Holder for the adjustable end stop of an air slide, fixed to the side of the body. Datum: x from the body's rear, y from the middle, z from the machine plate.

- Body: an upright seat at y -19, 7.2 wide (x 91.33 to 98.53) and 1 deep, with M3 threads 5.3 deep at x 95, z 4.2 and 10.7.
- Stop: an M6 bolt parallel to x at y -25.5, z 17.4. Its setting is locked by a nut, 8 across flats and 4 thick, on the front side.
- The table slides past with its side at y -20, from z 13.5 upwards.
- A block on the table arrives from behind and reaches x 88.5.
- Each stop pushes the bolt forwards with up to 270 N. The stop position must not creep.
- 6,000 a year.

The bolt sits above and outside the seat, so the part is an upright block with a foot below and a head that stands back. It is milled from 6061-T6 flat bar and anodised.

The block is 7 mm thick. Its foot is held against the seat's front flank during assembly, so the flank takes the 270 N and the position can't creep as it could on friction alone. The foot ends at z 12.9, under the table's edge. Above that the face steps back 1.5 mm, which leaves 0.5 mm to the sliding table.

M6 runs through the full 7 mm, and the flat front face takes the lock nut.

The blow bends the block most at the upper screw: 270 N x 6.7 mm on the section left by the counterbore gives about 27 MPa. It also levers the foot off its seat with about 500 N, against some 1.5 kN of clamping force in each M3 screw. The heads are sunk 4 mm, so M3 x 12 screws reach 4.5 mm into the body.

The part in FreeCAD (millimetres):

```python
"""Bracket. Its foot sits in the body's seat; its head stands back to clear the table.
Its origin lies at mid-thickness on the lower edge of the foot's seat face: x 95, y -19, z 0.7 from the brief's datum."""

import FreeCAD as App
import Part
from FreeCAD import Vector

FRONT = Vector(1, 0, 0)
PORT_SIDE = Vector(0, -1, 0)
CLEARANCE = {2: 2.2, 2.5: 2.9, 3: 3.4}
COUNTERBORE = {2.5: (5, 1.5), 3: (6, 3.2)}  # M2.5 for ISO 7380 button heads, M3 for ISO 4762 cap heads
LEAD_IN = 0.3
MOUTH = 0.2  # countersink of a tapped hole
BODY_PORT_Y = -20
SIDE_SEAT_DEPTH = 1
SIDE_SEAT_Y = BODY_PORT_Y + SIDE_SEAT_DEPTH
BRACKET_T = 7
BRACKET_W = 11.5
BRACKET_H = 21.5
BRACKET_Z = 0.7
BRACKET_STEP = 1.5
BRACKET_FOOT_Z = 12.9
BRACKET_SCREW_ZS = (4.2, 10.7)
BRACKET_SINK = 4
SINK_EDGE = 0.15
ADJUSTER_Y, ADJUSTER_Z = -25.5, 17.4
BRACKET_HOLES = [Vector(0, -BRACKET_W, z - BRACKET_Z) for z in BRACKET_SCREW_ZS]
BRACKET_THREAD = Vector(BRACKET_T / 2, ADJUSTER_Y - SIDE_SEAT_Y, ADJUSTER_Z - BRACKET_Z)


def countersunk(way, point, d, edge=MOUTH):
    return Part.makeCone(d / 2 + edge, d / 2 - edge, 2 * edge, point, way * -1)


def tapped(way, point, size, length):
    """A tapped through hole with its countersink, in a face that looks that way."""
    hole = Part.makeCylinder(size / 2, length, point, way * -1)
    return hole.fuse(countersunk(way, point, size))


def counterbored(way, point, size, length, depth=None):
    d, usual = COUNTERBORE[size]
    hole = Part.makeCylinder(CLEARANCE[size] / 2, length, point, way * -1)
    return hole.fuse(Part.makeCylinder(d / 2, depth or usual, point, way * -1))


def bracket_outline():
    foot = BRACKET_FOOT_Z - BRACKET_Z
    return [
        (-BRACKET_W + LEAD_IN, 0),
        (0, 0),
        (0, foot),
        (-BRACKET_STEP, foot),
        (-BRACKET_STEP, BRACKET_H),
        (-BRACKET_W + LEAD_IN, BRACKET_H),
        (-BRACKET_W, BRACKET_H - LEAD_IN),
        (-BRACKET_W, LEAD_IN),
    ]


points = [Vector(-BRACKET_T / 2, y, z) for y, z in bracket_outline()]
side = Part.Face(Part.makePolygon(points + points[:1]))
block = side.extrude(Vector(BRACKET_T, 0, 0))
for point in BRACKET_HOLES:
    block = block.cut(counterbored(PORT_SIDE, point, 3, BRACKET_W, BRACKET_SINK))
    block = block.cut(countersunk(PORT_SIDE, point, COUNTERBORE[3][0], SINK_EDGE))
block = block.cut(tapped(FRONT, BRACKET_THREAD, 6, BRACKET_T))

result = block.removeSplitter()
Part.show(result)
```
